Oil for a pump's ball bearing is kept in a pack of felts, which this part holds, so that the whole supply can be exchanged from below in one move. Heights in mm are from the top of the cover it stands on.
- Sump: bore 38, roof at 12.5.
- Felt pack: 34 outside, 16 bore, 11 high. A thin wick in it, 5 above the pack's underside, must lie at 6.5.
- A spinning nut, 6 in diameter, ends at 2.8 on the axis.
- Two 4 mm drains in the roof, on a 31 circle, return used oil to the felts.
- The part must slide out freely and not spill when handled.
- Fore-vacuum and vacuum oil; 3,000 a year.

The wick's height sets the floor: it has to be 1.5 mm thick to bring the felts to the right level, and it then clears the spinning nut by 1.3 mm.

The rim is 12.2 mm high, so the top felt stands 0.3 mm proud and touches the sump's roof. Nearly all of each drain opens over the felt, so the oil soaks straight in. The rim itself stays 0.3 mm clear of the roof.

The bore is 34.5 mm, a loose fit for the felts. With 1.5 mm walls the outside is 37.5 mm, which leaves 0.25 mm all round in the sump, enough to slide out by hand. The closed floor keeps the oil in during handling. Aluminium 6061, turned from bar, is light, clean in vacuum and needs no tool of its own.

The model, in CadQuery:

```python
"""Oil cup."""

import cadquery as cq

CUP_H = 12.2
CUP_D = 37.5
CUP_BORE = 34.5
CUP_FLOOR = 1.5

result = (
    cq.Workplane("XY")
    .circle(CUP_D / 2)
    .extrude(CUP_H)
    .faces(">Z")
    .edges()
    .chamfer(0.5)
    .faces(">Z")
    .workplane()
    .circle(CUP_BORE / 2)
    .cutBlind(-(CUP_H - CUP_FLOOR))
)
```
